An upright M4 threaded rod, screwed through the top of a microscope's column, stops the stage at its highest point. The laboratory sets it by hand, without tools. After that it must not creep round, though students drive the stage against it again and again with up to 1000 / 6.75 = 148 N. This part locks the rod.

It bears on the column's painted aluminium top, which rises to the back by 1 in 46, and where the rod's axis is 6 mm behind the front face; the edge between them is rounded by 4 mm. The rod ends in a knurled head 10 mm across, whose underside is 5.6 mm above the column. It must still be possible to turn that head down by 1 mm for a new setting. Both are in plain sight, are touched with bare fingers and are wiped with 70% ethanol. Plan for 3,000 a year.

A nut tightened against the column takes the play out of the rod's thread, and friction then keeps the rod from turning. The 148 N pass from the rod into the column's own thread, so the nut needs only the force that fingers give it. With an estimated 0.1 N m that is about 100 / (0.2 x 4) = 125 N.

It is turned from brass bar, tapped M4 right through and chrome plated, because it is handled and wiped.

The height is 4 mm. That gives 5.7 turns of thread and leaves about 1.5 mm under the rod's head, more than the 1 mm asked for setting. The diameter is 10 mm, like the head: easy to hold, and still 1 mm behind the column's front face. Its front 3 mm lie over the rounded edge, so it bears on the flat behind. As that rises by 1 in 46, the nut touches first at its back edge; to lie flat it must tilt by 1.2 degrees. Its thread needs room for that along its 4 mm and, between the 60 degree flanks, across its 3.5 mm: 4 / 46 + 3.5 / (46 x tan 30°) = 0.22 mm of play in diameter. An ordinary M4 thread has 0.02 to 0.23 mm, so unless the rod leans with it, the nut mostly bears on the back edge alone: it still locks the rod, but can mark the paint there. Sixteen flutes, about 1.3 mm wide and 0.3 mm deep, run over the full height and give the fingers their grip.

The part in CadQuery (millimetres):

```python
"""Lock nut."""

import cadquery as cq

BREAK = 0.3

LOCK_HOLE = 4
LOCK_NUT = (10, 4)  # diameter and height
KNURL = 16
KNURL_SIZE = (2, 0.3)  # diameter of the round cutter, and depth of the flute

d, height = LOCK_NUT
width, depth = KNURL_SIZE

piece = cq.Workplane("XY").circle(d / 2).extrude(height).faces("|Z").edges().chamfer(BREAK)

# grip flutes, between the axes
flutes = (
    cq.Workplane("XY")
    .polarArray(d / 2 + width / 2 - depth, 180 / KNURL, 360, KNURL)
    .circle(width / 2)
    .extrude(height)
)
piece = piece.cut(flutes)

result = piece.faces(">Z").workplane(origin=(0, 0, 0)).hole(LOCK_HOLE)
```
